Our pole-mounted solar tracker turns its table on a slewing drive, and this part holds the drive up. We build 300 a year. Heights run from its lower end, angles about its upright axis.

- It stands on a flat flange; a second flange lies on its top, at 1380 mm.
- Washers under the upper flange reach in to a 226 mm circle. Cables rise inside to a 100 mm opening.
- Two bolts in 16 mm sleeves cross it at 725 and 1005 mm, at 90°.
- An 80 mm collar sits at 890 mm, 90°, and a 120 mm hand hole frame at 1150 mm, 55°. They reach from 106 mm off the axis in to 80 and 66 mm.
- Two 32 mm grommets sit at 1335 mm, at 135° and 240°.
- Worst gust: 15.2 kN sideways at 2750 mm, 10.2 kN m more the same way, and 9.6 kN m of twist.
- It stands in rain for years.

Wind can come from any side and also twists the post, so I use round tube: S355, 200 x 10, sawn to 1380 mm and galvanised after welding.

At the foot it bends with 15.2 x 2.75 + 10.2 = 52 kN m. Over 270 cm³ that is 193 MPa. The hand hole is the weaker place. The moment there is 15.2 x 1.6 + 10.2 = 34.5 kN m, and I estimate that the bare, cut tube keeps 135 cm³, which gives 256 MPa of 355. The frame welded into the hole brings this down. Twist adds 9.6 / 0.54 = 18 MPa in the full tube.

The 200 mm outside leaves 13 mm to the upper flange's washers for weld. Beside the hand hole the wall lies 67 to 80 mm from the axis, within the frame's length, so the frame can be welded all round.

The sleeve holes go through both walls, the others through one. The large ones are bored, the rest drilled in a jig.

The model, in OpenSCAD:

```openscad
// Post.

$fn = 96;

POST_D = 200;
POST_WALL = 10;
BASE_T = 20;
FLANGE_T = 20;
DRIVE_Z = 1420;
POST_L = DRIVE_Z - FLANGE_T - BASE_T;
GROMMET_D = 32;
POST_GROMMET_Z = 1355;
POST_GROMMET_ANGLES = [135, 240];
POST_SLEEVE = [16, 2.5];  // smooth tubes keep the cables off the control box's bolts: outside and wall
ENTRY_COLLAR = [80, 8, 26];
HAND_FRAME = [120, 10, 40];
HAND_Z = 1170;
HAND_ANGLE = 55;
BOX_Z = 885;
HANGER_BOLT_Y = 140;
ENTRY_Y = 25;
eps = 0.1;

module radial(r, angle, z) {
    rotate([0, 0, angle]) translate([r, 0, z]) rotate([90, 0, 90]) children();
}

// Holes from the post's skin inwards, at spots of [angle, z]
module drill(spots, d, depth) {
    for (spot = spots)
        radial(POST_D / 2, spot[0], spot[1])
            translate([0, 0, -depth - eps]) cylinder(d = d, h = depth + 2 * eps);
}

module ring_section(d, bore) {
    difference() {
        circle(d = d, $fn = 192);
        circle(d = bore, $fn = 192);
    }
}

// Places of the box's bolts, of its cable entry, of the hand hole, and of the grommets for the azimuth motor and its switches.
bolts = [for (side = [-1, 1]) [90, BOX_Z + side * HANGER_BOLT_Y - BASE_T]];
entry = [[90, BOX_Z + ENTRY_Y - BASE_T]];
hand = [[HAND_ANGLE, HAND_Z - BASE_T]];
grommets = [for (a = POST_GROMMET_ANGLES) [a, POST_GROMMET_Z - BASE_T]];

difference() {
    linear_extrude(POST_L) ring_section(POST_D, POST_D - 2 * POST_WALL);
    drill(bolts, POST_SLEEVE[0], POST_D);
    drill(entry, ENTRY_COLLAR[0], ENTRY_COLLAR[2]);
    drill(hand, HAND_FRAME[0], HAND_FRAME[2]);
    drill(grommets, GROMMET_D, 2 * POST_WALL);
}
```
